- A thumb key that works a small switch deep inside a drone's body.
- Datum: the switch's axis; z up from the floor the drone stands on; mm.
- Switch: plunger 1.8 across, top at z 25.9, stroke 0.25. It must not be held down at rest.
- Body above: opening 8.0 × 9.0, corner radius 1.4, in a frame whose underside is at z 39.6. The outer surface is at about z 43.0 here and slopes gently. The key should be just palpable above it.
- The key is put in from below and must not fall out when the drone is turned over.
- Thumb load: up to 20 N, all of which reaches the switch.
- Dry indoor use; 100,000 a year.

The switch lies some 17 mm under the surface, so the key is a cap on a long stem, moulded in one piece in ABS.

The cap measures 7.6 × 8.6 mm, which leaves 0.2 mm a side in the opening, and stands 0.15 mm proud. A 1 mm flange, 9.6 × 10.6 mm, is wider than the opening and traps the key from below. With the stem on the plunger, the flange still has 0.3 mm to rise before it meets the frame, so tolerances do not hold the switch down.

The stem is 2.2 mm at its foot and widens upward by its draft. It is free over 15.5 mm, and even with a free foot and no widening it buckles only at π² × 2200 × 1.15 / (4 × 15.5²) = 26 N, above the thumb's 20 N. The cap is hollowed from below round the stem, so that its top sinks less. Over the stem itself, which is 2.7 mm thick where it meets a top of about 1.7 mm, a shallow sink mark is to be expected; it does not hinder the thumb.

The model, in build123d:

```python
"""Power key. A cap with a flange under the spine, and a stem that stands on the switch. The switch's axis lies at x = 0, y = -26 here; z is the height above the floor."""

import functools
import math
from build123d import *

WALL = 1.0
DRAFT = 1.0
ROTOR_X = 50.0
SPINE = [(-90, 43.8), (-63, 44.3), (-36, 43.8), (-9, 40.9), (18, 36.7), (45, 31.7), (72, 25.4), (99, 17.6)]  # y, z of the crown
CROWN = 1.2
CROWN_X = 20.0
NOSE_Z = 45.0
KEY_W = 7.6
KEY_L = 8.6
KEY_Y = -26.0
KEY_R = 1.2
KEY_Z = 39.6
KEY_FLOAT = 0.3
STEM_D = 2.2
SWITCH_SIZE = (4.2, 2.8, 1.4)
PLUNGER_H = 0.5
FLIGHT = (24.0, 68.0, 0.8)
FLIGHT_Z = 23.2


def slope(degrees):
    return math.tan(math.radians(degrees))


def across(y):
    """The plane across the fuselage at y, with x and z as the product has them; it faces the nose."""
    return Plane.XZ.offset(-y)


def posts(points, d, z0, z1, taper=0.0):
    """Round posts or holes from z0 to z1; with a taper they narrow toward z1."""
    r0, r1 = d / 2, d / 2 - abs(z1 - z0) * slope(taper)
    planes = [Plane((x, y, z0), z_dir=(0, 0, z1 - z0)) for x, y in points]
    return [Solid.make_cone(r0, r1, abs(z1 - z0), p) if taper else Solid.make_cylinder(r0, abs(z1 - z0), p) for p in planes]


@functools.cache
def under_roof(drop=0.0):
    """All that lies under the crowned spine."""
    with BuildPart() as body:
        for y, z in SPINE:
            with BuildSketch(across(y)):
                with BuildLine():
                    eave = z - drop - CROWN
                    ThreePointArc((-CROWN_X, eave), (0, z - drop), (CROWN_X, eave))
                    Polyline((CROWN_X, eave), (ROTOR_X, eave), (ROTOR_X, 0), (-ROTOR_X, 0), (-ROTOR_X, eave), (-CROWN_X, eave))
                make_face()
        loft()
    return body.part


foot, flange = FLIGHT_Z + FLIGHT[2] + SWITCH_SIZE[2] + PLUNGER_H, KEY_Z - KEY_FLOAT
with BuildPart() as key:
    with BuildSketch(Plane.XY.offset(flange)):
        with Locations((0, KEY_Y)):
            RectangleRounded(KEY_W, KEY_L, KEY_R)
    extrude(amount=NOSE_Z - flange, taper=DRAFT)
    add(under_roof(-0.15), mode=Mode.INTERSECT)
    fillet(key.faces().sort_by(Axis.Z)[-1].edges(), 0.3)
    with BuildSketch(Plane.XY.offset(flange)):
        with Locations((0, KEY_Y)):
            RectangleRounded(KEY_W + 2 * WALL, KEY_L + 2 * WALL, KEY_R + WALL)
    extrude(amount=-WALL)
    with BuildSketch(Plane.XY.offset(flange - WALL)):
        with Locations((0, KEY_Y)):
            RectangleRounded(KEY_W - 2.2 * WALL, KEY_L - 2.2 * WALL, KEY_R / 2)
    extrude(amount=2.8 + KEY_FLOAT, taper=DRAFT, mode=Mode.SUBTRACT)
    add(posts([(0, KEY_Y)], STEM_D, foot, KEY_Z + 2.2, -DRAFT))

result = key.part
```
